- Stops water that has got into a drone's arm from following a cable into the lamp at its tip.
- The cable is round, 3 mm across, and runs through the middle of a hole in the lamp's metal body.
- That hole is 8 mm in diameter and 4 mm long. A circuit board closes its far end, so the seal must stay within the 4 mm.
- The seal goes in from the open end, by hand, before the cable is connected to the board.
- No pressure, only drips and damp; rotor vibration and outdoor temperatures for years.
- 400 needed a year.

With only drips to stop, a plain rubber disc squeezed into the hole will do; a threaded cable gland wouldn't fit in 4 mm. EPDM stands weather and ageing.

The disc is 9 mm across, so the 8 mm hole presses it in by 0.5 mm all round. Its 3 mm bore then closes on the cable and grips it against vibration.

Rubber keeps its volume, so the squeezed disc grows longer: a 3 mm one would grow to 3 x (81 - 9) / (64 - 9) = 3.9 mm. That would leave less than 0.1 mm to the board, and 3 mm rubber sheet can be 0.3 mm over: 3.3 x 72 / 55 = 4.3 mm, which is 0.3 mm too long for the hole. So the disc is 2 mm thick. Even from sheet that is 0.2 mm over, it grows to only 2.2 x 72 / 55 = 2.9 mm.

The cable is threaded through before it is connected, so the disc needs no slit that could leak. Laser cutting from 2 mm sheet makes it without a mould.

The model, in CadQuery:

```python
"""Lamp seal."""

import cadquery as cq

PORT_SQUEEZE = 0.5
LAMP_LEAD = 3
LAMP_PORT = 8
LAMP_SEAL_T = 2  # it grows by a third when squeezed into the 4 mm long hole

result = (
    cq.Workplane("XY")
    .circle(LAMP_PORT / 2 + PORT_SQUEEZE)
    .circle(LAMP_LEAD / 2)
    .extrude(LAMP_SEAL_T)
)
```
